A robot arm turns on its base through a motor that stands beside the axis. This part takes the motor's torque to a large ring gear.

- The ring gear has 76 teeth of module 2 at 20 degrees and is 16 mm wide. Its axis lies 100 mm from the motor's.
- Measured from the motor's flange, the ring gear's teeth lie between 28 and 44 mm.
- The motor's shaft is 19 mm in diameter from a shoulder at 26 mm to its end at 45.5 mm. It has a 6 mm key, 14 mm long, and an M8 thread in its end.
- Peak torque is 14 N m, in both directions; top speed is 4,500 rpm.
- The part goes in on the motor's shaft, through a 56 mm bore; the motor stays outside.
- It runs in grease. Gear teeth can't be ground after hardening.
- 600 a year.

The centre distance leaves 200 / 2 − 76 = 24 teeth, a pitch diameter of 48 mm. Over the tips it measures 52 mm, so it passes the 56 mm bore on the motor.

At 4,500 rpm the teeth run at 11 m/s, where distortion from a quench would be heard. The load is mild: 14 N m / 24 mm = 580 N, or about 470 MPa between the flanks. So I take 42CrMo4 that is already tempered and hob it to size, with no heat treatment afterwards. Each tooth is thinned by 0.05 mm for backlash.

The gear is 20 mm wide and overlaps the ring gear by 2 mm at each side, so small errors in height don't shorten the contact. It also stands 0.5 mm past the shaft's end, so a washer under the end screw clamps the gear and not the shaft. The keyway leaves 9 mm of metal under the teeth.

CAD program (build123d, mm):

```python
"""J1 pinion. z = 0 is its end on the shaft's shoulder, 26 mm from the motor's flange; +z points away from the motor."""

import math
from typing import NamedTuple
from build123d import *

FRONT = Vector(1, 0, 0)
LEFT = Vector(0, 1, 0)
UP = Vector(0, 0, 1)
ORIGIN = Vector(0, 0, 0)
LEAD_IN = 0.5  # chamfer on seats and shaft ends
POINT = 0.5 / math.tan(math.radians(59))  # length of a drill's point, in diameters
FLANK = math.tan(math.radians(20))  # slope of a rack's teeth
KEYS = {2: (1.2, 1), 4: (2.5, 1.8), 5: (3, 2.3), 6: (3.5, 2.8)}  # DIN 6885: width, and depth in shaft and hub
DOWEL, DOWEL_FIT = 4, 0.02  # a dowel is pressed into one piece and slides into the other
DOWEL_SLOT = (5, 7)  # length and depth of the slot that a dowel beside a pilot slides into


class Holes(NamedTuple):
    """Holes of one size. Their mouths lie at `at`, and `way` points out of the metal."""
    at: list
    way: Vector
    d: float
    depth: float
    thread: float = 0  # length of thread; d is then the thread's size
    pitch: float = 0
    sink: tuple = ()  # counterbore: diameter, depth
    end: str = "point"  # or through, flat
    reamed: bool = False
    lift: float = 0  # metal that stands above the mouths


class Seat(NamedTuple):
    """A stepped bore: (diameter, depth from the mouth, whether it is a fit) for each step."""
    at: Vector
    way: Vector
    steps: tuple
    cored: float = 0
    lift: float = 0


class Pocket(NamedTuple):
    """A milled floor at `at`, with an outline in the plane of that point."""
    at: Vector
    way: Vector
    outline: list
    lift: float
    root: float = 0  # radius between floor and wall


class Slot(NamedTuple):
    """A dowel's slot that points to a pilot: the pilot centres the part, and the slot's flanks only clock it."""
    at: Vector
    way: Vector
    pilot: Vector

    @property
    def frame(self):
        return plane(self.at, self.way, self.at - self.pilot)

    @property
    def outline(self):
        half, r = DOWEL_SLOT[0] / 2, (DOWEL + DOWEL_FIT) / 2
        return rectangle(-half, -r, half, r, r)


class Groove(NamedTuple):
    """A round groove in a face."""
    at: Vector
    way: Vector
    inner: float
    outer: float
    depth: float


class Round(NamedTuple):
    """A turned piece: (diameter, length) of each step from z = 0, outside and inside."""
    outer: tuple
    bore: tuple = ()

    @property
    def length(self):
        return sum(length for _, length in self.outer)


class Key(NamedTuple):
    width: float
    length: float
    shaft: float

    @property
    def floor(self):
        return self.shaft / 2 - KEYS[self.width][0]

    @property
    def roof(self):
        return self.shaft / 2 + KEYS[self.width][1]


class Gear(NamedTuple):
    module: float
    teeth: int
    width: float
    bore: float
    key: Key = None
    shift: float = 0  # of the profile, in modules

    @property
    def radius(self):
        return self.module * self.teeth / 2

    @property
    def backlash(self):
        return 0.025 * max(self.module, 1)

    def half_tooth(self, r):
        """Half the angle of a tooth at a radius."""
        angle, involute = math.radians(20), lambda a: math.tan(a) - a
        return ((math.pi + 4 * self.shift * FLANK) * self.module - 2 * self.backlash) / (4 * self.radius) + involute(angle) - involute(math.acos(min(self.radius * math.cos(angle) / r, 1)))

    @property
    def outside(self):
        return self.module * (self.teeth + 2 + 2 * self.shift)

    @property
    def blank(self):
        return Round(((self.outside, self.width),), ((self.bore, self.width),))


def plane(at, way, toward=None):
    return Plane(origin=at, x_dir=toward or (LEFT if abs(way.X) > 0.9 else FRONT - way * way.X), z_dir=way)


def on(at, way, toward=None, spin=0):
    return Location(plane(at, way, toward)) * Rot(0, 0, spin)


def core_drill(holes):
    return round((holes.d - holes.pitch) * 20) / 20


def rectangle(x0, y0, x1, y1, r=0):
    return [(x0, y0, r), (x1, y0, r), (x1, y1, r), (x0, y1, r)]


def corners(points):
    """Start, middle, end and signed radius of each corner of an outline of (x, y) or (x, y, radius)."""
    found = []
    for before, here, after in zip([points[-1], *points], points, [*points[1:], points[0]]):
        p, r = Vector(*here[:2]), here[2] if len(here) > 2 else 0
        u, v = (Vector(*before[:2]) - p).normalized(), (Vector(*after[:2]) - p).normalized()
        half = math.acos(max(-1, min(1, u.dot(v)))) / 2
        middle = p + (u + v).normalized() * (r / math.sin(half) - r) if r else p
        found.append((p + u * (r / math.tan(half)), middle, p + v * (r / math.tan(half)), math.copysign(r, v.cross(u).Z)))
    return found


def sketch(points, where=Plane.XY):
    turns, edges = corners(points), []
    for (start, middle, end, r), following in zip(turns, [*turns[1:], turns[0]]):
        if r:
            edges.append(Edge.make_three_point_arc(start, middle, end))
        if (following[0] - end).length > 1e-6:
            edges.append(Edge.make_line(end, following[0]))
    return where * Face(Wire(edges))


def spun(profile, at=ORIGIN, way=UP):
    """The solid of a profile of (radius, height) about an axis."""
    profile = [p for p, q in zip(profile, [*profile[1:], profile[0]]) if p != q]
    return Solid.revolve(sketch(profile, Plane.XZ), 360, Axis.Z).moved(on(at, way))


def hole_profile(holes):
    r, top, floor = holes.d / 2, holes.lift, -holes.depth
    wall = [(r, top)]
    if holes.sink:
        wall = [(holes.sink[0] / 2, top), (holes.sink[0] / 2, -holes.sink[1]), (r, -holes.sink[1])]
    if 0 < holes.thread < holes.depth:
        wall += [(r, -holes.thread), (core_drill(holes) / 2, -holes.thread)]
        r = core_drill(holes) / 2
    return [(0, top), *wall, (r, floor), (0, floor - 2 * r * POINT * (holes.end == "point"))]


def seat_profile(seat):
    wall, top = [], 0
    for d, depth, fit in seat.steps:
        mouth = d / 2 + LEAD_IN * fit
        wall += [(mouth, seat.lift)] * (not wall) + [(mouth, -top), (d / 2, -top - LEAD_IN * fit), (d / 2, -depth)]
        top = depth
    return [(0, seat.lift), *wall, (0, -top)]


def machine(*features):
    """Takes the machined features out of the part that is being built."""
    for feature in features:
        if isinstance(feature, Holes):
            cutters = [spun(hole_profile(feature), p, feature.way) for p in feature.at]
        elif isinstance(feature, Seat):
            cutters = [spun(seat_profile(feature), feature.at, feature.way)]
        elif isinstance(feature, Slot):
            cutters = [Solid.extrude(sketch(feature.outline, feature.frame), -feature.way * DOWEL_SLOT[1])]
        elif isinstance(feature, Groove):
            cutters = [spun(rectangle(feature.inner / 2, -feature.depth, feature.outer / 2, 0), feature.at, feature.way)]
        else:
            where = plane(feature.at, feature.way)
            outline = feature.outline if isinstance(feature, Pocket) else rectangle(0, 0, *tuple(where.to_local_coords(feature.to))[:2])
            cutters = [Solid.extrude(sketch(outline, where), feature.way * feature.lift)]
            if isinstance(feature, Pocket) and feature.root:
                cutters = [cutters[0].fillet(feature.root, cutters[0].faces().sort_by(Axis(ORIGIN, feature.way))[0].edges())]
        add(cutters, mode=Mode.SUBTRACT)


def stepped(steps, side):
    """(radius, z) along turned steps, with each outside corner chamfered; side is 1 outside and -1 in a bore."""
    points, z = [], 0
    for k, (d, length) in enumerate(steps):
        for level, way, other in ((z, 1, k - 1), (z + length, -1, k + 1)):
            ledge = side * (d - steps[other][0]) / 2 if 0 <= other < len(steps) else 1
            edge = min(LEAD_IN, ledge / 2, length / 4)
            points += [(d / 2 - side * edge, level), (d / 2, level + way * edge)][::way] if ledge > 0 else [(d / 2, level)]
        z += length
    return points


def turn(piece):
    inner = stepped(piece.bore, -1)[::-1] if piece.bore else [(0, piece.length), (0, 0)]
    revolve(sketch([*stepped(piece.outer, 1), *inner], Plane.XZ), Axis.Z)


def hub_keyway(key, z0, z1):
    extrude(sketch(rectangle(0, -key.width / 2, key.roof, key.width / 2), Plane.XY.offset(z0)), z1 - z0, UP, mode=Mode.SUBTRACT)


def tooth_outline(gear, play=0):
    """20 degree involute teeth, with a tooth on +x; play: on each flank."""
    half, polar = lambda r: gear.half_tooth(r) + play / r, lambda r, a: Vector(r * math.cos(a), r * math.sin(a))
    flank, step, edges = [gear.radius + (k + gear.shift) * gear.module for k in (-0.85, 0.1, 1.05)], 2 * math.pi / gear.teeth, []
    for a in (k * step for k in range(gear.teeth)):
        edges += [Edge.make_three_point_arc(*[polar(r, a - half(r)) for r in flank]),
                  Edge.make_line(polar(flank[2], a - half(flank[2])), polar(flank[2], a + half(flank[2]))),
                  Edge.make_three_point_arc(*[polar(r, a + half(r)) for r in flank[::-1]]),
                  Edge.make_three_point_arc(polar(flank[0], a + half(flank[0])), polar(gear.radius + (gear.shift - 1.25) * gear.module, a + step / 2), polar(flank[0], a + step - half(flank[0])))]
    return Face(Wire(edges))


def teeth(gear):
    extrude(Plane.XY.offset(-1) * tooth_outline(gear), gear.width + 2, UP, mode=Mode.INTERSECT)


class Motor(NamedTuple):
    side: float
    pilot: float
    circle: float  # of the flange's screws
    screw: int
    flange: float
    lengths: tuple  # stator, brake, encoder
    encoder: float
    shoulder: float  # from the flange to the shaft's shoulder
    tip: float  # and to its end
    key: Key
    end_screw: int
    plug: float
    grams: float
    name: str

    @property
    def journal(self):
        return self.key.shaft + 4

    @property
    def seal(self):
        return self.journal, self.journal + 10, 2 * MOTOR_SPIGOT

    @property
    def key_at(self):
        return (self.shoulder + self.tip) / 2


MAIN_MOTOR = Motor(130, 110, 145, 8, 12, (112, 38, 35), 76, 26, 45.5, Key(6, 14, 19), 8, 20, 9600, "AC servo motor 200 V 2.5 kW, 8 N m, 4500 rpm, IP65, with oil seal, brake and absolute encoder")  # J1 and J2
MOTOR_SPIGOT = 3
J1_PINION = Gear(2, 24, 20, 19, MAIN_MOTOR.key)


def spur_gear(gear, *features):
    with BuildPart() as wheel:
        turn(gear.blank)
        teeth(gear)
        if gear.key:
            hub_keyway(gear.key, 0, gear.width)
        machine(*features)
    return wheel.part


result = spur_gear(J1_PINION)
```
